- Job: hold a 6203 bearing's outer ring in an alternator's front housing, so that the rotor cannot shift along its axis.
- Datum: the bearing's rear face and axis. The ring is 40 mm outside and stands 0.2 mm proud of the housing's hub.
- The inner ring, 24.4 mm outside, and a 20.8 mm shaft turn inside the plate at up to 7,200 rpm.
- Four M4 screws come through the housing from the front, at radius 27.5 mm and 45° to the axes. They end 5 mm behind the datum and are tightened to 1 N m, about 1,250 N each.
- The screws lie in four spokes. Between the spokes, cooling air leaves through windows that start at radius 25 mm.
- Room behind: the rotor begins at 14.5 mm, and the coil end leaves 81 mm diameter free.
- Field dust and splashed water get in.
- 20,000 a year.

The screws arrive from the front, so the plate is also their nut: at 4 mm thick it gives each M4 thread more than five turns. A flat plate is quickly blanked from DC01 strip, and 20,000 a year pays for the tool. Tapping follows, then zinc against damp.

The outline is a 51.9 mm square with its corners on the spokes. Its sides reach less than 1 mm past the windows' inner edge in the middle, and under 3 mm beside the spokes. A round plate that held the same screws would be 68 mm across and cover 9 mm of each window.

The 32 mm hole leaves 4 mm of plate over the outer ring and clears the turning inner ring by 3.8 mm. Because the ring stands proud, the plate presses on it, not the housing. Each corner then bends over the ring's edge: 1,250 N × 7.5 mm on a section 33 mm wide and 4 mm thick gives about 105 MPa, which mild steel takes. The section across the middle of the hole is weaker, with only 19.9 mm of width left. There the two screws on one side pull with 2,500 N, 5.3 mm further out than the ring's edge beside them, which gives 250 MPa, and nearly 320 MPa if the ring bears evenly all round. DC01 may yield from 140 MPa, so a plate made of it can dish and lose its grip on the ring. Before it is made, the steel must change to S420MC, still 4 mm thick, which yields at no less than 420 MPa.

The part in build123d (millimetres):

```python
"""Bearing plate."""

from math import cos, radians, sin
from build123d import *

BOLT_ANGLES = (45, 135, 225, 315)
PLATE_T = 4
PLATE_SCREW_R = 27.5
PLATE_EAR = 6.5
PLATE_HOLE = 32


def polar(r, angle):
    return r * cos(radians(angle)), r * sin(radians(angle))


def around(r, angles, z=0):
    """Places on a circle, each with its X pointing outward."""
    return [Rot(Z=a) * Pos(r, 0, z) for a in angles]


PLATE_W = 2 * (polar(PLATE_SCREW_R, 45)[0] + PLATE_EAR)

with BuildPart() as plate:
    with BuildSketch():
        RectangleRounded(PLATE_W, PLATE_W, PLATE_EAR)
    extrude(amount=PLATE_T)
    Hole(PLATE_HOLE / 2)
    with Locations(around(PLATE_SCREW_R, BOLT_ANGLES)):
        Hole(4 / 2)  # M4

result = plate.part
```
